Design the side shell of a drone's hub, which also houses the radio receiver ahead of it. Datum: hub centre, at the height of the arms' axes; the nose points to -y.

- Upper plate: underside at +10, a hexagon 186 mm across flats. Lower plate, 179 mm, at -12 to -10, passes inside.
- Bay floor, 184 mm, at -50. Four pillars clamp the shell to it with 9 mm steps, 2 mm high, at x ±62, y -53 and 39.
- Six 14 mm arms leave every 60° from +x, in 16 mm grommets.
- Plugs are reached by hand through the sides at 30, 150, 210 and 330°, at -30. Each cover has two M3 screws, 23 mm apart vertically.
- Rear side: power socket 30 x 16 at -24.5; at 0, a 7 mm switch at x 22, a 12 mm USB socket at x -21 and, inside the wall at x 0, a 12 mm buzzer that needs a 3 mm sound hole.
- Nose: receiver 32 x 8 x 18; lid joint at -18, screws at x ±27.5, y -120.5.

Showers, wet grass. 120 a year.

So many openings on twelve faces would need a mould with slides all round. At 120 a year I print the shell in PA12 powder instead, in one piece with the nose box.

The wall is 2 mm and follows the hexagon, 184 mm across flats, from floor to upper plate. It is open above and below, because the plates close it. Four tabs, 2 mm thick, reach in to the pillars. Their 9.3 mm holes let the steps pass, so the clamping force bypasses the plastic.

The side openings are 62 x 30 mm. Ears 6 mm thick stand in each one and take heat-set inserts, since screws cut straight into nylon wear out. The nose is 66 mm wide and its underside climbs aft to the floor. A 3 mm drain sits at its lowest point. Two 12.5 mm windows lead the wires from nose to bay.

By itself, the nose's underside would join the shell's front wall over a height of only 0.24 mm, which is too thin to print soundly and would crack. So a wedge with 4 mm legs fills the inside corner between the two, across the whole width of the nose; that makes the joint 2.2 mm thick, no thinner than the wall.

CAD program (CadQuery, mm):

```python
"""Hull."""

import math
import cadquery as cq

ARM_ANGLES = (300, 0, 60, 120, 180, 240)  # rotors 1 to 6; the odd ones turn anticlockwise
M3_INSERT_HOLE = 4
M3_INSERT_L = 4
HUB_FACE, HUB_FLAT = 92, 98  # from the centre to a side and to the flat at an arm
HUB_GAP = 20
UPPER_Z = HUB_GAP / 2
WALL, PLAY = 2, 0.3
ARM_HOLE = 16
BRIDGE_AT, SPACER_X = (-53, 39), 62
SPACERS = [(x, y) for x in (SPACER_X, -SPACER_X) for y in BRIDGE_AT]
SPACER_STEP_D = 9
FLOOR_Z = -50
FLOOR_T = 2
TAB_W, TAB_L = 14, 20
WIRE_WINDOW, WIRE_WINDOW_X, WIRE_Z = 12.5, 13, -26
SWITCH_X, SWITCH_HOLE, USB_X, USB_THREAD, SOUND_HOLE = 22, 7.2, -21, 12, 3  # in the rear side, between the plates
LEAD_SIDES, VENT_SIDES = (330, 210), (30, 150)
HATCH_OPENING = (62, 30)
HATCH_CORNER = 4
HATCH_Z = -30
HATCH_SCREW_PITCH, HATCH_EAR_T = 23, 6
NOSE_W, NOSE_FRONT, NOSE_CORNER = 66, -126, 3
NOSE_CHIN_Z = -70
NOSE_SEAM_Z = -18
NOSE_WEDGE = 4  # its legs, up the wall and forward
CHIN_DRAIN = 3
LID_SCREWS = ((27.5, -120.5), (-27.5, -120.5))
BOSS_D = 9
MAIN_ANGLE = 90
MAIN_Z = -24.5
MAIN_BODY = (30, 16)


def polar(radius, angle):
    return radius * math.cos(math.radians(angle)), radius * math.sin(math.radians(angle))


def hub_prism(height, inset=0):
    """The hub's outline, raised from the floor."""
    floor = cq.Workplane("XY", origin=(0, 0, FLOOR_Z))
    over_corners = 2 / math.cos(math.radians(30))
    flats = (
        floor.polygon(6, (HUB_FLAT - inset) * over_corners)
        .extrude(height)
        .rotate((0, 0, 0), (0, 0, 1), 30)
    )
    return (
        floor.polygon(6, (HUB_FACE - inset) * over_corners)
        .extrude(height)
        .intersect(flats)
        .edges("|Z")
        .fillet(6 - inset)
    )


def hull_side(angle, z=0):
    """The outside of the hull's side that faces this way: x along it, y up."""
    return cq.Workplane(
        cq.Plane(origin=(*polar(HUB_FACE, angle), z), xDir=(*polar(1, angle + 90), 0), normal=(*polar(1, angle), 0))
    )


def hull_flat(angle):
    """The outside of the hull's flat at this arm."""
    return hull_side(angle).workplane(offset=HUB_FLAT - HUB_FACE)


def rounded_rect(width, height, corner):
    return cq.Sketch().rect(width, height).vertices().fillet(corner)


def nose_block(inset):
    """The nose below its seam; its underside climbs aft to the floor."""
    below = (
        cq.Workplane("YZ")
        .polyline([
            (NOSE_FRONT, NOSE_CHIN_Z + 1.2 * inset),
            (NOSE_FRONT, NOSE_CHIN_Z - 1),
            (-HUB_FACE, NOSE_CHIN_Z - 1),
            (-HUB_FACE, FLOOR_Z - FLOOR_T + 1.2 * inset),
        ])
        .close()
        .extrude(NOSE_W, both=True)
    )
    return (
        cq.Workplane("XY", origin=(0, NOSE_FRONT + inset, NOSE_CHIN_Z))
        .box(
            NOSE_W - 2 * inset,
            -NOSE_FRONT - HUB_FACE - PLAY - inset,
            NOSE_SEAM_Z - NOSE_CHIN_Z,
            centered=(True, False, False),
        )
        .edges("|Z and <Y")
        .fillet(max(NOSE_CORNER - inset, 0.5))
        .cut(below)
    )


hull = hub_prism(UPPER_Z - FLOOR_Z).cut(hub_prism(UPPER_Z - FLOOR_Z, WALL))

# tabs under the spacers
for x, y in SPACERS:
    spacer = cq.Workplane("XY", origin=(x, y, FLOOR_Z))
    tab = (
        spacer.center(TAB_L / 2, 0)
        .slot2D(TAB_L + TAB_W, TAB_W)
        .extrude(WALL)
        .rotate((x, y, 0), (x, y, 1), math.degrees(math.atan2(y, x)))
        .intersect(hub_prism(WALL, WALL / 2))
        .cut(spacer.circle((SPACER_STEP_D + PLAY) / 2).extrude(WALL))
    )
    hull = hull.union(tab)

nose_joint = cq.Workplane("XY", origin=(0, -HUB_FACE, FLOOR_Z)).box(
    NOSE_W, WALL, NOSE_SEAM_Z - FLOOR_Z, centered=(True, True, False)
)
hull = hull.union(nose_block(0)).union(nose_joint).cut(nose_block(WALL))

# a wedge thickens the joint of the nose's underside and the wall; its back is sunk into both
wedge = (
    cq.Workplane("YZ")
    .polyline([
        (-HUB_FACE - PLAY - NOSE_WEDGE, FLOOR_Z - NOSE_WEDGE / 2),
        (-HUB_FACE - PLAY, FLOOR_Z + NOSE_WEDGE),
        (-HUB_FACE, FLOOR_Z + NOSE_WEDGE),
        (-HUB_FACE, FLOOR_Z + PLAY),
    ])
    .close()
    .extrude((NOSE_W - WALL) / 2, both=True)
)
hull = hull.union(wedge)

lid_screws = cq.Workplane("XY", origin=(0, 0, NOSE_SEAM_Z)).pushPoints(LID_SCREWS)
hull = hull.union(lid_screws.circle(BOSS_D / 2).extrude(-(2 * M3_INSERT_L + WALL)))
hull = hull.cut(lid_screws.circle(M3_INSERT_HOLE / 2).extrude(-(2 * M3_INSERT_L - WALL)))

hull = hull.cut(
    cq.Workplane("XY", origin=(0, NOSE_FRONT + WALL + CHIN_DRAIN / 2, NOSE_CHIN_Z))
    .circle(CHIN_DRAIN / 2)
    .extrude(4 * WALL)
)

hatches = [hull_side(angle, HATCH_Z) for angle in LEAD_SIDES + VENT_SIDES]
openings = [hull_flat(angle).circle(ARM_HOLE / 2) for angle in ARM_ANGLES]
openings += [
    hull_side(270).pushPoints([(-WIRE_WINDOW_X, WIRE_Z), (WIRE_WINDOW_X, WIRE_Z)]).circle(WIRE_WINDOW / 2),
    hull_side(MAIN_ANGLE).circle(SOUND_HOLE / 2),
    hull_side(MAIN_ANGLE).moveTo(-SWITCH_X, 0).circle(SWITCH_HOLE / 2),
    hull_side(MAIN_ANGLE).moveTo(-USB_X, 0).circle((USB_THREAD + PLAY) / 2),
    hull_side(MAIN_ANGLE, MAIN_Z).placeSketch(rounded_rect(*(size + 4 * PLAY for size in MAIN_BODY), 2)),
]
openings += [hatch.placeSketch(rounded_rect(*HATCH_OPENING, HATCH_CORNER)) for hatch in hatches]
for opening in openings:
    hull = hull.cut(opening.extrude(WALL + 0.5, both=True))

# ears for the hatches' inserts
for hatch in hatches:
    for side in (1, -1):
        screw_y = side * HATCH_SCREW_PITCH / 2
        root_y = screw_y + side * (BOSS_D / 2 + 1)
        ear = (
            hatch.moveTo(-BOSS_D / 2, root_y)
            .lineTo(-BOSS_D / 2, screw_y)
            .threePointArc((0, screw_y - side * BOSS_D / 2), (BOSS_D / 2, screw_y))
            .lineTo(BOSS_D / 2, root_y)
            .close()
            .moveTo(0, screw_y)
            .circle(M3_INSERT_HOLE / 2)
            .extrude(-HATCH_EAR_T)
        )
        hull = hull.union(ear)

result = hull
```
